A welding robot stands on a steel column that is welded upright onto a floor plate. This part braces the column's root; one stands at the middle of each of its four sides.

- Column: 150 x 100 mm outside, 5 mm wall, mild steel; two channels welded toe to toe, so a seam runs up the middle of each broad side.
- Floor plate: 430 x 430 x 8 mm, mild steel, square to the column and centred on it.
- The column's own fillet weld, with legs up to 5 mm, runs along the corner between them.
- Room: 140 mm outward from the column, 200 mm up.
- Load: an emergency stop puts up to 650 N m on the robot's shoulder joint, 730 mm above the floor plate, and with the arm upright also pushes sideways there with about 550 N. Together they tilt the column's root with up to about 1,050 N m, in any direction.
- Indoor workshop with dust and splashes.
- 1,200 a year.

The brace has to carry the column's tilt out into a thin floor plate. A flat triangle of S235, laser cut and welded on, does that without bending or machining.

It reaches 100 mm along the plate and 160 mm up the column. On the column's broad sides the opposite toes are then 300 mm apart, so 1,050 N m makes 3.5 kN at a toe if one pair takes it all. At the column that is 350 N m on an edge 150 mm long and 6 mm thick, about 16 MPa. Stiffness matters more here than strength, and 6 mm lies between the two walls it is welded to.

The inner corner is cut off by 10 x 10 mm, so the part clears the column's weld to the floor plate. Both tips end in 5 mm lands, because a sharp point would burn away under the arc.

On the broad sides the part stands right on the seam between the column's two channels, and its straight edge leaves no room for a raised bead. Grind that seam flush over its lowest 170 mm before the part is welded on.

The part in CadQuery (millimetres):

```python
"""Gusset, lying flat: x runs outward along the floor plate and y up the column, from the corner where they meet."""

import cadquery as cq

GUSSET_FOOT, GUSSET_HEIGHT, GUSSET_THICK, GUSSET_LAND, GUSSET_SNIPE = 100, 160, 6, 5, 10

GUSSET_OUTLINE = [(GUSSET_SNIPE, 0), (GUSSET_FOOT, 0), (GUSSET_FOOT, GUSSET_LAND), (GUSSET_LAND, GUSSET_HEIGHT), (0, GUSSET_HEIGHT), (0, GUSSET_SNIPE)]

gusset = cq.Workplane("XY").polyline(GUSSET_OUTLINE).close().extrude(GUSSET_THICK)

result = gusset
```
